This is the floor of a palm-sized robot that shakes itself along a table; measured from the centre of its underside (x back, z up, bearings from the front), a hat of 60.7 mm bore rests on it at z = 16, with a 3 mm key at the back down to z = 11 and M2.5 screws from below at radius 24.6, ±71°, while a 30 mm lens enters in front down to z = 3.8. At z = 2.5 lies a steel plate of radius 15.5, cut off straight at x = -12.5, with 2.8 mm holes at (-4, ±6.4), M2.5 threads at (±9.5, 0), 10 mm wide bracket feet up to z = 7.5 and a central M3 nut below; 1.5 mm leg wires clamp under it with 6 mm washers at radius 12.7, ±44, 74, 110 and 140°, and leave at ±54, 84, 100 and 130°. It also holds a 12.7 × 6.9 × 8 mm switch at x = -17.4 (lever down, 4 N) and an 8 × 4 × 4 mm connector at radius 24.4, 50° left, top at z = 14.3; ten a year.

So many seats in one small cup, ten times a year, point to sintered PA12: no tool, no supports, and enough stretch for snap hooks. The cup is 60 mm across with 2 mm walls.

The floor is 2.5 mm thick, so the 1.5 mm wires lie sunk in it. Windows 6.6 mm wide pass the washers, and the wires clamp straight to the steel. Slots 1.9 mm wide stop the roots from swinging. A 9 mm hole takes a socket for the nut.

Two 2.4 mm pegs locate the plate and rise past the bracket feet, with 0.2 mm on each side. The hat's screw heads sit in wells 14 mm deep. A notch of 16 mm radius clears the lens.

Low end walls take the switch lever's push. Two hooks, narrowing from 11 to 3.4 mm so that they bend evenly, lap the switch's base by 0.6 mm. A shelf with a slit takes the connector with its wires already soldered.

CAD program (build123d, mm):

```python
"""Cap."""

from build123d import *

CAP_D = 60
CAP_H = 16
CAP_WALL = 2
CAP_FLOOR = 2.5
CAP_ROUND = 3
CAP_INNER_ROUND = 1
LEAD_IN = 0.4  # chamfer of rim, pegs and openings
PRINT_PLAY = 0.2  # on each side of what lies in a printed seat
NOTCH_R, NOTCH_Z = 16, 18.8  # clears the back of the lens
KEY_W, KEY_H, KEY_PLAY = 3, 5, 0.3  # clocks the hat on the cap
KEY_LEAD_W, KEY_LEAD_H = 1, 1.5  # slopes on key and notch, which catch a hat that is turned by 4 degrees
PEG_X, PEG_D = -4, 2.4  # two pegs locate the leg plate and flank the brackets' feet
NUT_WELL_D = 9  # takes a socket for the centre nut
POST_AT, POST_BEARING = 24.6, 71  # two screws from below hold the hat, so that only a tool frees the cells
WELL_D, WELL_WALL, WELL_FLOOR = 6.6, 1, 2  # their heads lie deep in the cap
M25_HOLE = 2.9
EDGE = 0.3
PLUG_AT, PLUG_BEARING = 24.4, 50
PLUG_L = 8
PLUG_W = 4
PLUG_H = 4
PLUG_TAIL_D = 1
PLUNGER_L = 1.5
TARGET_T = 0.2
SHELF_WALL, SHELF_SLIT = 1.1, 5.4  # the wires pass the slit, so each half goes in ready soldered
PLUG_Z = CAP_H - TARGET_T - PLUNGER_L
WIRE_D = 1.5
EYE_AT = 12.5
EYE_R = 2.25
EYE_WINDOW_W, LEG_SLOT_END = 6.6, 23  # each eye reaches through the floor to the leg plate; a slot keeps its root from swinging
LEGS = {"front": (54, -1), "second": (84, -1), "third": (100, 1), "rear": (130, 1)}  # root's bearing and side of the eye, alike left and right
PLATE_T = 2
CAP_SCREW_AT = 9.5  # ahead of and behind the middle; these two hold the cap under the plate
BRACKET_T = 1.5
STRAP_W = 10
PLATE_TOP = CAP_FLOOR + PLATE_T
FOOT_Z = PLATE_TOP + BRACKET_T  # the battery bracket stands on the motor bracket's foot
PEG_Y = (STRAP_W + PEG_D) / 2 + PRINT_PLAY
SWITCH_AT, SWITCH_PLAY = -17.4, 1
SWITCH_L = 12.7
SWITCH_W = 6.9
SWITCH_H = 8
SWITCH_LEVER_X = 4
SWITCH_LEVER_Y = 3
SWITCH_TRAVEL = 4
POCKET_WALL, POCKET_H = 1, 3.5
HOOK_ROOT_W, HOOK_W, HOOK_T, HOOK_SLIT = 11, 3.4, 0.9, 0.6  # the hooks narrow toward their barbs, so that they bend evenly
BARB, BARB_ROOM, BARB_LAND, BARB_LEAD = 0.8, 0.3, 0.4, 1.4  # each barb closes over the switch's base with room to spare
UP = (Align.CENTER, Align.CENTER, Align.MIN)
DOWN = (Align.CENTER, Align.CENTER, Align.MAX)
SIDES = {"left": 1, "right": -1}
PLUG = Rot(0, 0, 180 + PLUG_BEARING) * Pos(PLUG_AT, 0, 0)
FLIP = Rot(180, 0, 0)


def polar(radius, angle, z=0):
    return Vector(radius, 0, z).rotate(Axis.Z, angle)


def rims(builder, *places):
    """The circular edges at (diameter, z) places."""
    return [edge for edge in builder.edges().filter_by(GeomType.CIRCLE) for d, z in places if abs(edge.radius - d / 2) < 0.001 and abs(edge.arc_center.Z - z) < 0.001]


def post_places():
    return [polar(POST_AT, 180 + way * POST_BEARING) for way in SIDES.values()]


def shelf(wall_r):
    """Carries one half of the connector and reaches along +x to the wall; z = 0 is its open face."""
    length, width = PLUG_L + 2 * PRINT_PLAY, PLUG_W + 2 * PRINT_PLAY
    with BuildPart() as part:
        with Locations((-width / 2 - SHELF_WALL, 0, 0)):
            Box(wall_r - PLUG_AT + width / 2 + SHELF_WALL, length + 2 * SHELF_WALL, PLUG_H + SHELF_WALL, align=(Align.MIN, Align.CENTER, Align.MAX))
        fillet(part.edges().filter_by(Axis.Z).group_by(Axis.X)[0], SHELF_WALL)
        Box(width, length, PLUG_H, align=DOWN, mode=Mode.SUBTRACT)
        chamfer(part.faces().sort_by(Axis.Z)[-1].inner_wires()[0].edges(), EDGE)
        with Locations((PLUG_TAIL_D, 0, 0)):
            Box(2 * PLUG_W, SHELF_SLIT, 2 * PLUG_H, align=(Align.MAX, Align.CENTER, Align.MAX), mode=Mode.SUBTRACT)
    return part.part


def leg_place(name, side):
    return Rot(0, 0, 180 + SIDES[side] * LEGS[name][0])


def eye_centre(name, side):
    return Vector(EYE_AT, SIDES[side] * LEGS[name][1] * EYE_R)


def cap_screw_places():
    return [(way * CAP_SCREW_AT, 0) for way in (-1, 1)]


def peg_places():
    return [(PEG_X, way * PEG_Y) for way in (-1, 1)]


def switch_pocket():
    """End walls that take the lever's push, and a hook along each side; z = 0 is the floor."""
    side, length = SWITCH_W / 2 + PRINT_PLAY, SWITCH_L + 2 * PRINT_PLAY
    tip, catch = SWITCH_W / 2 - BARB, SWITCH_H + BARB_ROOM
    top = catch + BARB_LAND + BARB_LEAD
    with BuildPart() as hooks:
        with BuildSketch(Plane.XZ):
            Polygon((side, 0), (side + HOOK_T, 0), (side + HOOK_T, top), (side, top), (tip, top - BARB_LEAD), (tip, catch), (side, catch), align=None)
            mirror(about=Plane.YZ)
        extrude(amount=HOOK_ROOT_W / 2, both=True)
        with BuildSketch(Plane.YZ):
            flank = [(HOOK_ROOT_W / 2, 0), (HOOK_W / 2, catch), (HOOK_W / 2, top)]
            Polygon(*flank, *[(-y, z) for y, z in flank[::-1]], align=None)
        extrude(amount=SWITCH_W, both=True, mode=Mode.INTERSECT)
    with BuildPart() as pocket:
        Box(2 * (side + POCKET_WALL), length + 2 * POCKET_WALL, POCKET_H, align=UP)
        Box(2 * side, length, POCKET_H, align=UP, mode=Mode.SUBTRACT)
        chamfer(pocket.faces().sort_by(Axis.Z)[-1].inner_wires()[0].edges(), LEAD_IN)
        Box(2 * SWITCH_W, HOOK_ROOT_W + 2 * HOOK_SLIT, POCKET_H, align=UP, mode=Mode.SUBTRACT)
        add(hooks.part)
    return pocket.part


outer, inner = CAP_D / 2, CAP_D / 2 - CAP_WALL
with BuildPart() as cap:
    Cylinder(outer, CAP_H, align=UP)
    fillet(cap.edges().sort_by(Axis.Z)[0], CAP_ROUND)
    with Locations((0, 0, CAP_FLOOR)):
        Cylinder(inner, CAP_H, align=UP, mode=Mode.SUBTRACT)
    fillet(cap.edges().filter_by(GeomType.CIRCLE).filter_by_position(Axis.Z, CAP_FLOOR, CAP_FLOOR), CAP_INNER_ROUND)
    chamfer(cap.edges().group_by(Axis.Z)[-1], LEAD_IN)
    with BuildSketch(Plane.YZ):  # notch for the lens
        with Locations((0, NOTCH_Z)):
            Circle(NOTCH_R)
    extrude(amount=-outer, mode=Mode.SUBTRACT)
    with BuildSketch(Plane.YZ):  # notch for the hat's key
        half = KEY_W / 2 + KEY_PLAY
        side = [(half, CAP_H - KEY_H - KEY_PLAY), (half, CAP_H - KEY_LEAD_H), (half + KEY_LEAD_W, CAP_H)]
        Polygon(*side, *[(-y, z) for y, z in side[::-1]], align=None)
    extrude(amount=outer, mode=Mode.SUBTRACT)
    with BuildSketch():  # seats of the legs, and the ways for nut and lever
        for side in SIDES:
            eyes = [(leg_place(name, side) * Pos(eye_centre(name, side))).position for name in LEGS]
            SlotArc(Edge.make_three_point_arc(eyes[0], eyes[1], eyes[-1]), EYE_WINDOW_W)
        with Locations(*[leg_place(name, side) * Pos((EYE_AT + LEG_SLOT_END) / 2, 0) for side in SIDES for name in LEGS]):
            SlotOverall(LEG_SLOT_END - EYE_AT, WIRE_D + 2 * PRINT_PLAY)
        Circle(NUT_WELL_D / 2)
        with Locations((SWITCH_AT, 0)):
            RectangleRounded(SWITCH_LEVER_Y + SWITCH_PLAY, SWITCH_LEVER_X + SWITCH_TRAVEL + SWITCH_PLAY, SWITCH_PLAY / 2)
    extrude(amount=CAP_FLOOR, mode=Mode.SUBTRACT)
    chamfer([edge for wire in cap.faces().sort_by(Axis.Z)[0].inner_wires() for edge in wire.edges()], LEAD_IN)
    with Locations(*cap_screw_places()):
        Hole(M25_HOLE / 2)
    with Locations(*[(*at, CAP_FLOOR) for at in peg_places()]):
        Cylinder(PEG_D / 2, FOOT_Z + BRACKET_T + LEAD_IN - CAP_FLOOR, align=UP)
    chamfer(rims(cap, (PEG_D, FOOT_Z + BRACKET_T + LEAD_IN)), LEAD_IN)
    with Locations((SWITCH_AT, 0, CAP_FLOOR)):
        add(switch_pocket())
    with Locations(PLUG * Pos(0, 0, PLUG_Z)):
        add(shelf(inner + CAP_WALL / 2))
    with Locations(*[at + (0, 0, CAP_FLOOR) for at in post_places()]):
        Cylinder(WELL_D / 2 + WELL_WALL, CAP_H - CAP_FLOOR, align=UP)
    with Locations(*[Pos(at) * FLIP for at in post_places()]):
        CounterBoreHole(M25_HOLE / 2, WELL_D / 2, CAP_H - WELL_FLOOR)

result = cap.part
```
